Design the moving piece of a hand-set slide that carries a 0.13 kg probe. It runs on two 5 mm rods, 16 mm apart, by four pressed-in bushes of 7 mm outside diameter and 5 mm length. An M4 lead screw midway between the rods drives it. The stops are 54 mm apart and the travel is 25 mm. From the lead screw's axis and the carriage's middle, two standoffs with M3 studs 6 mm long stand 19.05 mm either side, 7.5 mm away from the knob end, on a seat 8 mm above the axis. The probe's weight acts up to 30 mm off the middle, toward the knob. The bed's floor lies 16 mm below the axis. Five a year, for a dry room.

Travel and stops leave 54 − 25 = 29 mm of length, and I use all of it to spread the bushes. Their centres are then 24 mm apart, and the probe's 1.3 N x 30 mm adds only 1.6 N to each pair.

The piece is milled from 6061 aluminium. The body is 26 mm wide and reaches 6 mm below the axis, which leaves 2.5 mm under the bush seats and 10 mm of air over the bed. Wings widen the top to 48 mm for the standoffs. They are 6 mm thick, so each stud finds its full length of thread. The 5.5 mm radii under the wings let a 10 mm end mill cut the profile.

The bush seats run straight through, so one reaming pass aligns both ends. The M4 thread is only 10 mm long, at the knob end; the rest is opened to 4.5 mm, because a longer thread adds friction and no useful strength.

CAD program (CadQuery, mm):

```python
"""Rear carriage."""

import math
import cadquery as cq

CLEAR = {2: 2.2, 2.5: 2.9, 3: 3.4, 4: 4.5}  # ISO 273 clearance holes
LEAD_IN = 0.3
DRILL_POINT = 118
SECTION_T = 2
BED_L, SLIDE_W, BLOCK_T = 70, 26, 6
ROD_PITCH = 16
SLIDE_GAP = BED_L - 2 * SECTION_T - 2 * BLOCK_T
BUSH_D = 7
LEAD_D = 4
LEAD_NUT_L = 10
FRONT_RANGE, REAR_RANGE = (-8, 17), (-16, 9)
CARRIAGE_L = SLIDE_GAP - (FRONT_RANGE[1] - FRONT_RANGE[0])
CARRIAGE_LOW = 6  # from the axis to the underside
REAR_HIGH, WING_W, WING_T, WING_R = 8, 48, 6, 5.5
CROSS_SLIDE_X = -5
RAIL_PITCH = 38.1
RAIL_BOLT_X = 52
REAR_X = -61
REAR_CARRIAGE_Y = -sum(REAR_RANGE) / 2
SIDES = (-1, 1)
ROD_HOLES = [(s * ROD_PITCH / 2, 0) for s in SIDES]
WING_TAPS = [(s * RAIL_PITCH / 2, REAR_X + RAIL_BOLT_X - CROSS_SLIDE_X - REAR_CARRIAGE_Y) for s in SIDES]


def drilled(d, depth):
    """What a twist drill takes out below z = 0, with its point."""
    tip = depth + d / 2 / math.tan(math.radians(DRILL_POINT / 2))
    return (
        cq.Workplane("XZ")
        .polyline([(0, 0), (0, -tip), (d / 2, -depth), (d / 2, 0)])
        .close()
        .revolve(360, (0, 0), (0, 1))
    )


def bore_carriage(body, length):
    """Two reamed seats for the bushes, and the M4 nut at the knob's end."""
    for end in ("<Y", ">Y"):
        body = (
            body.faces(end)
            .workplane(origin=(0, 0, 0))
            .pushPoints(ROD_HOLES)
            .cskHole(BUSH_D, BUSH_D + 2 * LEAD_IN, 90)
        )
    body = body.faces("<Y").workplane(origin=(0, 0, 0)).hole(LEAD_D)
    clearance = drilled(CLEAR[LEAD_D], length - LEAD_NUT_L)
    return body.cut(clearance.rotate((0, 0, 0), (1, 0, 0), 90).translate((0, -length / 2, 0)))


carriage = (
    cq.Workplane("XZ")
    .moveTo(0, REAR_HIGH)
    .hLineTo(WING_W / 2)
    .vLineTo(REAR_HIGH - WING_T)
    .hLineTo(SLIDE_W / 2 + WING_R)
    .tangentArcPoint((SLIDE_W / 2, REAR_HIGH - WING_T - WING_R), relative=False)
    .vLineTo(-CARRIAGE_LOW)
    .hLineTo(0)
    .mirrorY()
    .extrude(CARRIAGE_L / 2, both=True)
)
carriage = bore_carriage(carriage, CARRIAGE_L)
carriage = carriage.faces(">Z").workplane(origin=(0, 0, 0)).pushPoints(WING_TAPS).hole(3)

result = carriage
```
